Each flank of our toy penguin needs a tie to the back panel. One design should serve left and right.

Put the origin where the tie's pin leaves the back panel's front face; y runs forward, x outward. The pin is 4.8 mm across and reaches 8 mm forward from there, ending in a split lip that must spring free. The flank's link lies with its inner face at x=12. From it two similar pins reach inward by 8 mm, at y=20 and y=28. All three pins are at the same height. The spine's blocks stand against the back panel inward of x=-4, and the tie must clear them.

The kit's pitch is 8 mm, its pieces are 7.8 mm thick, and its holes have counterbores 6.5 wide and 0.7 deep. Free holes are welcome.

If the robot is lifted by a flank, up to 8.5 N may pull outward on the farther pin. Dry rooms only. Quantity: 100,000 a year.

The pins stand at right angles, so the piece is an L: a leg 31.8 mm long running forward beside the link, and a foot that turns inward against the back panel. It is symmetrical about its middle plane, so it can be turned over for the other side and one mould makes both.

The foot is 7.1 mm thick, not the kit's 7.8. An 8 mm pin end then comes out in front of it, and its lip can spring open.

The weakest section runs through the foot's hole, where 2.9 mm of the height is left. With the counterbore taken off, its section modulus is about 20 mm³. The worst pull gives 8.5 x 28 = 238 N mm, so about 12 MPa, which ABS takes easily.

It is injection moulded. Two spare holes cross the leg vertically, along the draw. The three working holes lie in the parting plane and need three slides.

The model, in CadQuery:

```python
"""Angle connector. Ties a flank to the back: two holes along x in the long leg, one along y in the foot.

The origin is the middle of the leg's hole for the farther pin, at x=8, y=28 in the brief. x runs outward as there, but y runs backward, to the foot.
"""

from math import radians, tan
import cadquery as cq

PITCH = 8
HALF = PITCH / 2
SHY = 0.1  # every face stands this far back from its grid plane
BEAM = PITCH - 2 * SHY
BORE, COUNTERBORE, SEAT = 4.9, 6.5, 0.8  # pin hole; SEAT is the counterbore's depth from the grid plane, so 0.7 from the face
DRAFT = 0.6
SLOPE = tan(radians(DRAFT))


def turned(profile):
    """A body of revolution about z, from (radius, z) corners."""
    return cq.Workplane("XZ").polyline(profile).close().revolve(360, (0, 0, 0), (0, 1, 0))


def pin_hole(bore=BORE):
    """A through hole about the origin, counterbored at both ends and narrowest where the core pins meet."""
    r, floor = COUNTERBORE / 2, HALF - SEAT
    upper = [(bore / 2 + SLOPE * floor, floor), (r - 0.03, floor), (r, HALF + 0.05), (0, HALF + 0.05)]
    return turned([*[(x, -z) for x, z in upper[::-1]], (bore / 2, 0), *upper])


def socket_hole(depth, bore=BORE):
    """A pin hole that goes down from z = 0, counterbored at its mouth only."""
    r = COUNTERBORE / 2
    return turned([(0, 0.3), (r, 0.3), (r - 0.04, -SEAT), (bore / 2 + SLOPE * depth, -SEAT), (bore / 2, -depth), (0, -depth)])


r, reach = BEAM / 2, 3.5 * PITCH
corners = [
    (-r, -r),
    (r, -r),
    (r, reach - SHY),
    (-PITCH - r, reach - SHY),
    (-PITCH - r, reach - PITCH + SEAT),
    (-r, reach - PITCH + SEAT),
]
outline = cq.Sketch().polygon([*corners, corners[0]]).vertices().fillet(0.8).reset()

upright = pin_hole()
crosswise = upright.rotate((0, 0, 0), (0, 1, 0), 90)
socket = socket_hole(PITCH - 0.6).rotate((0, 0, 0), (1, 0, 0), -90)

result = (
    cq.Workplane("XY")
    .placeSketch(outline)
    .extrude(r, both=True, taper=DRAFT)
    .cut(crosswise)
    .cut(crosswise.translate((0, PITCH, 0)))
    .cut(socket.translate((-PITCH, reach, 0)))
    .cut(upright.translate((0, 2 * PITCH, 0)))
    .cut(upright.translate((0, 3 * PITCH, 0)))
)
```
